A folding quadcopter needs its underside closed, 100,000 times a year. Datum: (x, y) in mm, nose −y, z from the floor.

- Joint with the lower shell: z 20.7, corners (±19.2, −47.6), (±20.5, −30), (±20.5, −20), (±22.3, −18.2), (±22.3, −3) R100, (±17.9, 56) R3.
- 1.7 mm screws from below enter 3.6 mm bosses at (±16, −32), ending at z 19.5, and 3.4 mm hinge posts at (±24.1, 44), ending at z 7.15.
- On each post an arm swings 115° forward from 30° behind square, between a plate at z 20.7 and this part. Arm underside z 13.7; its 6.2 mm sleeve ends at z 8.4. A pillar of the lower shell, within x ±22.3 to ±26.6 and y 48.3 to 52.3, stops the open arm and ends at z 11; this part stops the folded arm. Landing: 15 N up, 65 mm out.
- Beside each post sits a detent housing, 7.3 × 7.7 mm, pushed back with 17 N. It stands on z 7.3, from 4.8 to 12.5 mm off the hinge's axis, on a line that runs inward and 20° toward the nose.
- A battery slides in from the tail at z 20.9, with a 1.4 mm square key below at x 7.
- The craft rests at z 0, on two front legs and on four rubber pads under this part, 5 mm wide and 2 mm thick. Carry a board at (±8.3, 16.5), z 11.5, and a downward sensor at (±6.5, −3.5), z 9.4.
- Prop the battery's plug, whose underside is at z 26, at (0, −25.8), and hold a 1.1 mm Wi-Fi aerial at (−3, 52.6), z 8.5. A driver must pass through this part to the upper shell's tail screws at (±10, 45.5), with 3.2 mm heads.

The arms set the shape. A landing puts 15 × 65 = 975 N mm on each hinge, which would give over 200 MPa in so thin a post. So a hollow lug reaches out to x 29 under each arm. Its top at z 13.5 lies 0.2 mm below the arm, and with the plate above it boxes the root in. Each post ends in a socket, where a screw from below ties it.

The cover is one ABS moulding with a 1.2 mm wall. The core reaches down into the lugs and out through their open mouths, so no slide is needed.

Each detent housing gets a saddle whose back wall takes the 17 N, with two grooves for spare glue. Rails 0.9 mm thick at x ±12.5 carry the battery, and a gate at the tail passes its key on one side only. Bosses hold the board and the sensor, which looks out through a flared hole. Slots vent the floor, and four stools take the rubber pads on which the craft stands.

The part in build123d (millimetres):

```python
"""Belly cover."""

from functools import cache
from math import copysign, cos, radians, sin, tan
from build123d import *

WALL = 1.2
THIN = 1.1  # back wall of each detent's saddle, and walls of the arms
RIB = 1.0
DRAFT = 0.7
PLAY = 0.15
FIT = 0.2  # on the diameter, wherever a moulded piece turns or slides in
SIDES = (1, -1)
BOSS, PILOT, CLEAR, WELL, PILOT_DEPTH = 3.6, 1.35, 1.9, 3.6, 4.6  # for 1.7 mm thread-forming screws
SOCKET = 1.2  # how far a boss or peg enters the piece that it locates
SMALL_BOSS = 3.0
SMALL_PILOT = 1.1
SMALL_DEPTH = 3.7
SEAM_Z = 20.7
BELLY_Z = 4.3
WAIST_X, WAIST_Y, HIP_Y = 22, -18.5, -3
TAIL_X = 17.6
TAIL_Y = 52
TAIL_FOOT_Y = 56
SKIRT_X, SKIRT_NOSE_X, SKIRT_Y, SKIRT_BEND_Y = 20.5, 19.2, -47.6, -30
LUG = [(15, 33.2), (29, 38.9, 1), (28.2, 49.8, 2), (15, 55.4)]
LUG_Z, LUG_SILL_Z = 13.5, 7.4
BELLY_RAMP = [(SKIRT_Y, 17.5), (-9, BELLY_Z)]
PADS, PAD_D, PAD_H = [(14.8, 39), (13, -9)], 5, 2
DECK_Y = -26.4
TAIL_SCREW = (10, 45.5)
BELLY_SCREW = (16, -32)
RAIL_X = 12.5
RAIL_T = 0.9
RAILS = [(-8, 35.5), (44, TAIL_FOOT_Y - 0.9)]
VIDEO_Z = 11.5
VIDEO_HOLE = (8.3, 16.5)
FLOW_Y, FLOW_Z, FLOW_HOLE_X = -3.5, 9.4, 6.5
VENTS = [(x, y) for x in range(-6, 7, 3) for y in (12, 34, 45)]
AERIAL_D, AERIAL_CLIP = 1.1, (-3, 52.6, 8.5)  # the Wi-Fi aerial, and where the belly's fork holds it
PACK_BOTTOM = SEAM_Z + 0.2
PACK_SEAM = 31
PLUG_H = 5
KEY_X, KEY = 7, 1.4  # the rib under the pack that lets it in one way up only
KEY_GATE_Z = PACK_BOTTOM - KEY - 0.3
SWEEP = 30
REAR = dict(name="rear", motor=(83, 78), angle=SWEEP, hinge=(-68, 0), fold=-114.8, half=4.2, neck_side=4.2, step=(-54, -58.5), slope=2, ramp=(-52.5, -47),
            bottom=9.6, neck_bottom=13.7, neck_top=20.6, top=22.3, cup_top=20.1, bumper=2.6, bumper_top=17.2,
            eye_r=4.2, post=3.6, walls=(THIN, 2.6), root=(-50, -46.5), screw=(-43.5, 0.4), wire_v=-2.45, plunger=200, reach=5.1, sill=7.3)
COLLAR_D = 6.2
COLLAR_Z = 8.4
POST_FOOT_Z = COLLAR_Z - 0.05 - SOCKET
STOP_X = 22.3
STOP_PEG = 2.5
PLUNGER_W = 5
PLUNGER_FACE = -0.3
SPRING_L = 5.6
SPRING_SEAT = 0.6
SLEEVE_HALF, SLEEVE_BACK = PLUNGER_W / 2 + PLAY + RIB, SPRING_SEAT + SPRING_L + WALL


def pairs(*places):
    """Each place, and its mirror image on the left."""
    return [(side * x, *rest) for x, *rest in places for side in SIDES]


def symmetric(half):
    """A whole outline from the corners of its right half."""
    return [*half, *[(-x, *rest) for x, *rest in half[::-1] if x]]


def handed(corners, side):
    return [(side * x, *rest) for x, *rest in corners]


def oblong(x0, x1, y0, y1, r=0):
    return [(x0, y0, r), (x1, y0, r), (x1, y1, r), (x0, y1, r)]


def centred(at, width, length, r=0):
    return oblong(at[0] - width / 2, at[0] + width / 2, at[1] - length / 2, at[1] + length / 2, r)


def polar(r, angle, about=(0, 0)):
    return about[0] + r * cos(radians(angle)), about[1] + r * sin(radians(angle))


def turns(corners):
    """Each corner with its radius and the directions of the sides that arrive and leave."""
    points = [Vector(c[0], c[1]) for c in corners]
    for k, (c, p) in enumerate(zip(corners, points)):
        yield p, c[2] if len(c) > 2 else 0, (p - points[k - 1]).normalized(), (points[(k + 1) % len(points)] - p).normalized()


def inset(corners, by):
    """The outline that runs a distance inside this one."""
    way = copysign(1, sum(a[0] * b[1] - a[1] * b[0] for a, b in zip(corners, [*corners[1:], corners[0]])))
    moved = []
    for p, r, a, b in turns(corners):
        q = p + Vector(-a.Y - b.Y, a.X + b.X) * (way * by / (1 + a.dot(b)))
        moved.append((q.X, q.Y, r and max(r - by * copysign(1, way * a.cross(b).Z), 0.3)))
    return moved


def outline(corners, plane=Plane.XY):
    """The sketch of a polygon with rounded corners."""
    bends = []
    for p, r, a, b in turns(corners):
        half = radians(a.get_angle(b)) / 2
        bends.append((p - a * r * tan(half), p + (b - a).normalized() * r * (1 / cos(half) - 1), p + b * r * tan(half)) if r else (p,))
    edges = []
    for bend, following in zip(bends, [*bends[1:], bends[0]]):
        edges += [Edge.make_three_point_arc(*bend)] if len(bend) == 3 else []
        edges.append(Edge.make_line(bend[-1], following[0]))
    return plane * Face(Wire(edges))


def blend(levels, mode=Mode.ADD, plane=Plane.XY):
    """A ruled loft through (height, corners)."""
    loft([outline(corners, plane.offset(z)) for z, corners in levels], ruled=True, mode=mode)


def pad(corners, start, end, draft=DRAFT, mode=Mode.ADD, plane=Plane.XY):
    """An outline drawn out from one height to another, narrowing by its draft on the way."""
    blend([(start, corners), (end, inset(corners, abs(end - start) * tan(radians(draft))))], mode, plane)


def pocket(corners, start, end, draft=DRAFT, plane=Plane.XY):
    pad(corners, start, end, draft, Mode.SUBTRACT, plane)


def pins(places, d, start, end, draft=DRAFT, mode=Mode.ADD, plane=Plane.XY):
    """Round bosses of diameter d at the start, which narrow by their draft toward the end."""
    radii = [d / 2, d / 2 - abs(end - start) * tan(radians(draft))][:: 1 if end > start else -1]
    with Locations([plane.location * Pos(x, y, (start + end) / 2) for x, y in places]):
        if draft:
            Cone(*radii, abs(end - start), mode=mode)
        else:
            Cylinder(d / 2, abs(end - start), mode=mode)


def holes(places, d, start, end, draft=0, plane=Plane.XY):
    pins(places, d, start, end, draft, Mode.SUBTRACT, plane)


def across(profile, reach=60, mode=Mode.ADD, plane=Plane.YZ):
    """A side profile drawn out to both sides."""
    extrude(outline(profile, plane), reach, both=True, mode=mode)


def lean(depth):
    return abs(depth) * tan(radians(DRAFT))


def arm_place(arm, side=1):
    x, y = arm["motor"]
    return Location((side * x, y, 0), (0, 0, arm["angle"] if side > 0 else 180 - arm["angle"]))


def on_arm(arm, u, v, fold=0):
    """Where a point of a right arm lies in the plan of the craft."""
    pivot = Pos(*arm["hinge"])
    x, y, _ = (arm_place(arm) * pivot * Rot(0, 0, fold) * pivot.inverse() * Pos(u, v)).position
    return x, y


def hinge(arm):
    return on_arm(arm, *arm["hinge"])


def hips_plan(tail_y=TAIL_Y, spread=0):
    return symmetric([(WAIST_X + spread, WAIST_Y + spread), (WAIST_X + spread, HIP_Y, 100), (TAIL_X + spread, tail_y, 3)])


def belly_plan():
    return symmetric([(SKIRT_NOSE_X, SKIRT_Y, 1), (SKIRT_X, SKIRT_BEND_Y), (SKIRT_X, WAIST_Y - 1.5), *hips_plan(TAIL_FOOT_Y, 0.3)[:3]])


@cache
def belly_form(wall=0):
    keel = symmetric([(17.8, SKIRT_Y + 3, 1), (18.8, SKIRT_BEND_Y), (18.8, WAIST_Y - 1.1), (19.1, WAIST_Y + 0.7), (19.1, HIP_Y, 100), (TAIL_X - 0.1, TAIL_FOOT_Y - 0.6, 3)])
    (nose_y, nose_z), (knee_y, knee_z) = BELLY_RAMP
    with BuildPart() as form:
        blend([(BELLY_Z, inset(keel, wall)), (SEAM_Z, inset(belly_plan(), wall))])
        across([(nose_y, nose_z + 1.05 * wall), (knee_y, knee_z + wall, 20), (60, knee_z + wall), (60, 30), (nose_y, 30)], mode=Mode.INTERSECT)
    return form.part


def on_lug_front(x, back=0):
    (x0, y0), (x1, y1, _) = LUG[:2]
    return x - 0.4 * back, y0 + (y1 - y0) * (x - x0) / (x1 - x0) + back


def rear_slot(side):
    """The opening in the belly's flank through which a rear arm's root swings."""
    return handed([on_lug_front(14.5, -0.05), on_lug_front(21, -0.05), (21, 51), (14.5, 53)], side)


def plunger_plane(arm, side):
    """The floor on which a detent's plunger slides: x runs from the centre of its tip away from the hinge."""
    (x, y), (dx, dy) = polar(arm["reach"], arm["plunger"], hinge(arm)), polar(1, arm["plunger"])
    return Plane((side * x, y, arm["sill"]), x_dir=(side * dx, dy, 0), z_dir=(0, 0, 1))


def plunger_seat(arm, side, floor):
    """The saddle in which a plunger's sleeve is glued. Its back wall takes the spring's force, and two grooves take spare glue."""
    plane, depth = plunger_plane(arm, side), floor - arm["sill"]
    half, back = SLEEVE_HALF + 0.03, SLEEVE_BACK + 0.03
    pad(oblong(PLUNGER_FACE, back + THIN, -half - RIB, half + RIB), depth, 0, 0.5, plane=plane)
    pad(oblong(1.5, back + THIN - 0.03, 0.03 - half - RIB, half + RIB - 0.03), 0, 2.8, 0, plane=plane)
    pocket(oblong(PLUNGER_FACE - 1.3, back, -half, half), 0, 7, -0.5, plane)
    for way in SIDES:
        pocket(oblong(PLUNGER_FACE + RIB, back - RIB, way * WALL / 2, way * (half - RIB)), 0, depth, 0.5, plane)


def spoke(about, angle, start, end, thick):
    """The plan of a rib that points away from a centre."""
    return [polar(aside, angle + 90, polar(r, angle, about)) for r, aside, _ in oblong(start, end, -thick / 2, thick / 2)]


def lug_room(side):
    return handed([(19.6, 36.6), *inset(LUG, RIB)[1:3], (19, 52.6)], side)


@cache
def lug_form(side):
    """A hollow lug under a rear arm. Its back wall rises to the seam, and ends at the pillar that stops the open arm."""
    with BuildPart() as form:
        pad(handed(LUG, side), SEAM_Z, BELLY_Z)
        add(belly_form(WALL / 2), mode=Mode.SUBTRACT)
        u, face, end = REAR["hinge"][0], REAR["neck_side"] - 0.04, STOP_X - FIT / 2 + lean(SEAM_Z - LUG_Z)
        pocket(handed([on_arm(REAR, u - 12, face), on_arm(REAR, u + 15, face), (40, 25), (14, 25)], side), LUG_Z, SEAM_Z, -DRAFT)
        pocket(handed(oblong(end, 40, 25, TAIL_FOOT_Y), side), LUG_Z, SEAM_Z, -DRAFT)
    return form.part


def stop_tower(side):
    """The buttress of a lug's back wall, under the foot of the pillar."""
    u, face = REAR["hinge"][0], REAR["neck_side"] + 0.06
    foot = on_arm(REAR, u + 2, face)
    return handed([foot, on_arm(REAR, u + 5, face), (foot[0], foot[1] + 2.5)], side)


def lug_mouth(side):
    """The opening in a lug's front."""
    return handed([on_lug_front(20.2, -1.5), on_lug_front(27, -1.5), on_lug_front(28.3, 2), on_lug_front(21.4, 2)], side)


def key_gate():
    return centred((KEY_X, TAIL_FOOT_Y), KEY + 1, 5)


@cache
def belly_posts():
    """The two front screw towers, and the prop under the battery plug, on the belly's sloping floor."""
    with BuildPart() as posts:
        pins(pairs(BELLY_SCREW), WELL + 2.2, SEAM_Z, BELLY_Z, -DRAFT)
        pad(centred((0, DECK_Y + WALL / 2), 7, RIB), PACK_SEAM - PLUG_H - 0.1, BELLY_Z, -0.5)
        add(belly_form(WALL / 2) + Solid.make_box(10, 10, 10, Plane((-5, DECK_Y - 5, SEAM_Z))), mode=Mode.INTERSECT)
    return posts.part


floor = BELLY_Z + WALL
with BuildPart() as cover:
    add(belly_form())
    add(belly_form(WALL), mode=Mode.SUBTRACT)
    for side in SIDES:
        add(lug_form(side))
        pocket(lug_room(side), SEAM_Z, floor)
        pocket(rear_slot(side), LUG_Z, SEAM_Z, -DRAFT)
        pocket(lug_mouth(side), LUG_SILL_Z, LUG_Z, -DRAFT)
        pad(stop_tower(side), LUG_Z - STOP_PEG - 0.3, floor, -0.55)
        # rail for the battery, parted for the detent, and the rib that ties the hinge's socket to the lug
        for start, end in RAILS:
            pad(handed(oblong(RAIL_X - RAIL_T / 2, RAIL_X + RAIL_T / 2, start, end), side), SEAM_Z, floor - 0.2, -0.5)
            pad(handed(oblong(RAIL_X - RAIL_T / 2, RAIL_X + RAIL_T / 2, start, min(end, TAIL_FOOT_Y - 3)), side), SEAM_Z, PACK_BOTTOM - 0.05, 0)
        plunger_seat(REAR, side, floor)
        pad(handed(spoke(hinge(REAR), 0, 1.5, 3.8, 4), side), floor, COLLAR_Z - 0.3)
    # lead-in of the rails, and the gate for the pack's key
    gap = RAILS[0][1]
    across([(gap - 6, PACK_BOTTOM), (gap + 1, PACK_BOTTOM - 2), (gap + 1, PACK_BOTTOM)], RAIL_X + 1, Mode.SUBTRACT)
    pocket(key_gate(), KEY_GATE_Z, SEAM_Z, -10)
    # screw wells, with sockets for the posts of the lower shell
    pins(pairs(hinge(REAR)), COLLAR_D, COLLAR_Z - 0.05, floor, -DRAFT)
    holes(pairs(hinge(REAR)), REAR["post"] - 0.18, POST_FOOT_Z, COLLAR_Z, -2)
    holes(pairs(hinge(REAR)), WELL + 0.1, BELLY_Z, POST_FOOT_Z - WALL, DRAFT)
    holes(pairs(hinge(REAR)), CLEAR, BELLY_Z, POST_FOOT_Z)
    holes(pairs(TAIL_SCREW), WELL, BELLY_Z, LUG_Z, -DRAFT)  # the driver's way to the tail screws
    add(belly_posts())
    holes(pairs(BELLY_SCREW), BOSS + 0.05, SEAM_Z - SOCKET, SEAM_Z, -6)
    holes(pairs(BELLY_SCREW), WELL, SEAM_Z - SOCKET - WALL, BELLY_Z, -DRAFT)
    holes(pairs(BELLY_SCREW), CLEAR, SEAM_Z - SOCKET - WALL, SEAM_Z)
    # the fork that holds the Wi-Fi aerial
    x, y, z = AERIAL_CLIP
    pad(oblong(x - RIB / 2, x + RIB / 2, y - 1.6, y + 2.2), z + 1.5, floor - 0.2, -DRAFT)
    pocket(centred((x, y), 3, AERIAL_D), z - AERIAL_D / 2, z + 1.5, 0)
    # bosses of the video board and the flow module, the flow window, vents and pad stools
    pins(pairs(VIDEO_HOLE), BOSS, VIDEO_Z, floor, -DRAFT)
    holes(pairs(VIDEO_HOLE), PILOT, VIDEO_Z, VIDEO_Z - PILOT_DEPTH - 0.2)
    pins(pairs((FLOW_HOLE_X, FLOW_Y)), SMALL_BOSS, FLOW_Z, floor, -DRAFT)
    holes(pairs((FLOW_HOLE_X, FLOW_Y)), SMALL_PILOT, FLOW_Z, FLOW_Z - SMALL_DEPTH - 0.1)
    holes([(0, FLOW_Y)], 5, floor, BELLY_Z, -25)
    with BuildSketch(Plane.XY.offset(BELLY_Z)):
        with Locations(VENTS):
            SlotOverall(9, 1.2, rotation=90)
    extrude(amount=WALL, mode=Mode.SUBTRACT)
    pins(pairs(*PADS), PAD_D, PAD_H, floor - 0.1, -5)

result = cover.part
```
